A small door in the front of an engine enclosure gives access to the air cleaner and the hydraulic pump's regulator.

Datum: the lower corner of the doorway on the hinge side; u across, v up.

- Doorway: 278 mm wide and 290 mm high, with 8 mm corner radii, in a 2 mm wall. The door must lie flush in it.
- Two hinges, centred on the edge u = 0 at v = 72 and 210. On the door side each has two 5 mm rivets at u = 20, 18 mm above and below its middle.
- A flush latch, centred at u = 206, v = 145. Its plate is 96 × 34 mm, the body behind it 60 × 22 mm, and two 5 mm rivets sit 40 mm either side of its middle.
- The latch draws the free edge against a stop behind the wall.
- Vibration, rain, washing. 60 a year.

To lie flush, the door takes the wall's own 2 mm thickness. It is a flat DC01 blank, laser-cut and powder-coated. At this size the hinges on one side and the latch and its stop on the other hold it well enough without folded edges.

The leaf is 272 × 284 mm, which leaves a 3 mm gap all round for paint and for the swing. Its 6 mm corners follow the doorway's 8 mm ones.

The latch opening is 62 × 24 mm, 1 mm wider than the body on each side, and the latch's plate covers it. All rivet holes are 5.2 mm and come from the same laser program, so hinges and latch need no marking out.

The model, in CadQuery:

```python
"""Front door. The brief's datum lies at x = -893, z = 1040, with u along +x and v along +z; the outside faces -y."""

import cadquery as cq

SKIN_T = 2
FRONT_DOOR = (-893, 1040, -615, 1330)
DOOR_GAP = 3
HINGE_RIVETS = [(u, v) for u in (-20, 20) for v in (-18, 18)]
SLAM = (96, 34)
SLAM_IN = 72
FRONT = "XZ"


def door_fittings(door, latch_in, hinge_at_end):
    """The middles of a door's two hinges and of its latch."""
    u0, z0, u1, z1 = door
    hinged, free = (u1, u0 + latch_in) if hinge_at_end else (u0, u1 - latch_in)
    return [(hinged, z0 + 72), (hinged, z1 - 80)], (free, (z0 + z1) / 2)


def rivet_spots(door, latch_in, hinge_at_end):
    return [(u + a, z + b) for u, z in door_fittings(door, latch_in, hinge_at_end)[0] for a, b in HINGE_RIVETS]


def latch_rivets(plate):
    return [(s * (plate[0] / 2 - 8), 0) for s in (-1, 1)]


plane = FRONT
door = FRONT_DOOR
plate = SLAM
latch_in = SLAM_IN
hinge_at_end = False

u0, z0, u1, z1 = door
u, z = door_fittings(door, latch_in, hinge_at_end)[1]

skin = (
    cq.Workplane(plane, origin=((u0 + u1) / 2, 0, (z0 + z1) / 2))
    .rect(u1 - u0 - 2 * DOOR_GAP, z1 - z0 - 2 * DOOR_GAP)
    .extrude(SKIN_T / 2, both=True)
    .edges("|Y")
    .fillet(6)
)
latch_opening = (
    cq.Workplane(plane, origin=(u, 0, z))
    .rect(plate[0] - 2 * 17, plate[1] - 2 * 5)
    .extrude(SKIN_T, both=True)
    .edges("|Y")
    .fillet(4)
)
holes = (
    cq.Workplane(plane)
    .pushPoints(rivet_spots(door, latch_in, hinge_at_end) + [(u + a, z + b) for a, b in latch_rivets(plate)])
    .circle(5.2 / 2)
    .extrude(SKIN_T, both=True)
)

result = skin.cut(latch_opening).cut(holes)
```
